Two of the four wheels under an actuator's carriage hang at a fixed distance below its plate, and this part sets that distance. An M5 bolt passes down through a 5.1 mm hole in the plate, then through this part, a shim 8 mm across and the wheel's bearings. The shim's top must lie 6 mm below the plate. The bolt clamps the stack with about 2 kN. When the carriage is held against its end stop, 53 N acts sideways on the wheel, 12.5 mm below the plate. The rail's side is 10.25 mm from the bolt's axis. With two in each actuator, 1,000 are used a year in dry rooms.

What matters here is a true length and square ends, since any tilt goes straight into the wheel. A tube turned from 6061-T6 bar gives both cheaply. It is 6 mm long with a 5.1 mm bore.

I make it 10 mm across. That covers the 8 mm shim all round, gives the joint a wider foot against the plate, and stays 5.25 mm clear of the rail's side. The shim bears on about 25 mm² around the bore, so the clamp force makes 2000 / 25 = 80 MPa there, a third of yield. The end stop's moment on the plate is 53 x 12.5 = 660 N mm, small against a joint clamped with 2 kN on this foot. The outer edges are broken by 0.2 mm, and the bore has 0.3 mm lead-ins so that the bolt finds its way through.

The model, in build123d:

```python
"""Plain spacer."""

from build123d import *

SPACER_L = 6  # V-slot standard: a low-profile M5 head under the plate clears the rail by 1
SPACER_D, SPACER_BORE = 10, 5.1
EDGE, LEAD_IN = 0.2, 0.3
ON_BASE = (Align.CENTER, Align.CENTER, Align.MIN)
outside = SPACER_D
length = SPACER_L

with BuildPart() as part:
    Cylinder(outside / 2, length, align=ON_BASE)
    chamfer(part.edges().filter_by(GeomType.CIRCLE), EDGE)
    Hole(SPACER_BORE / 2)
    chamfer(part.edges().filter_by(GeomType.CIRCLE).group_by(SortBy.RADIUS)[0], LEAD_IN)

result = part.part
```
